A removable panel, 302 × 390 mm, closes one side of a control bay's front. It needs a firm, flat surround to seal on. All positions are from the panel's middle.

The surround fills an opening between welded steel members: a plate edge at 157 mm on the inner side, a post at 163 mm on the outer side, and tubes at 198 mm above and below. The panel brings a 2 mm foam seal and four M5 screws at (±140, 182) and (±140, −176).

Through the middle pass a fan body 125 mm square and, 121 mm lower, four connectors at ±34 and ±102 with nuts up to 43 mm across. The bay has a mirrored opening on its other side; one design for both would be welcome. 200 a year.

Foam seals only on a flat, unbroken face, so the surround is one plate rather than four strips with joints. It is S235, 5 mm thick, laser-cut, 318 × 394 mm, and welded in all round. The opening is 320 × 396 mm, and a welded opening can easily come out 1 mm tight, so a plate of exactly its size may not go in. Each outer edge therefore stays 1 mm short of the steel beside it; the weld fills the gap, and is laid from behind to keep clear of the foam.

The window is 256 × 320 mm. The outermost connector nut reaches 102 + 21.5 = 123.5 mm from the middle, inside the window's 128. The panel still overlaps the plate by 23 mm at the sides and 35 mm above and below.

The four M5 holes are tapped straight into the plate. At 5 mm it gives six turns of thread, enough to squeeze foam, with no nuts behind.

Holes and window are symmetrical from side to side, and only the outer edges are not. Turned over, the same piece therefore fits the mirrored opening.

The part in FreeCAD (millimetres):

```python
"""Panel frame. Fills the bay's front from the pad to a post, and is the face that a panel seals on."""

import FreeCAD as App
import Part
from FreeCAD import Vector


def both(*points):
    return [(side * u, v) for u, v in points for side in (1, -1)]


WIDTH = 1270
TOWER = 130
TUBE = 60
LINER_T = 10
INSIDE = WIDTH / 2 - TOWER
SILL_Z = 165
DECK_RAIL_Z = 621
FLOOR_Z = SILL_Z + TUBE / 2
BAY_TOP = DECK_RAIL_Z - TUBE / 2
BAY_H = BAY_TOP - FLOOR_Z
PAD_W = 390
PANEL_X = 352
PANEL_WINDOW = (256, 320)
STRIP_T = 5
WELD_GAP = 1  # at each outer edge, as a welded opening can come out tight
PANEL_SCREWS = both((140, 182), (140, -176))


def plate(width, height, thickness, holes=(), radius=2, at=(0, 0)):
    """A flat rectangle with its middle at at. holes: (diameter, points)."""
    x, y = at
    part = Part.makeBox(width, height, thickness, Vector(x - width / 2, y - height / 2, 0))
    corners = [e for e in part.Edges if abs(e.CenterOfMass.z - thickness / 2) < 1e-6]
    part = part.makeFillet(radius, corners)
    for diameter, points in holes:
        for u, v in points:
            part = part.cut(Part.makeCylinder(diameter / 2, thickness, Vector(u, v, 0)))
    return part


def windowed(solid, window):
    return solid.cut(plate(*window, STRIP_T, radius=6))


inner, outer = PAD_W / 2, INSIDE + LINER_T

result = windowed(plate(outer - inner - 2 * WELD_GAP, BAY_H - 2 * WELD_GAP, STRIP_T, [(5, PANEL_SCREWS)], 1, ((inner + outer) / 2 - PANEL_X, 0)), PANEL_WINDOW)
Part.show(result)
```
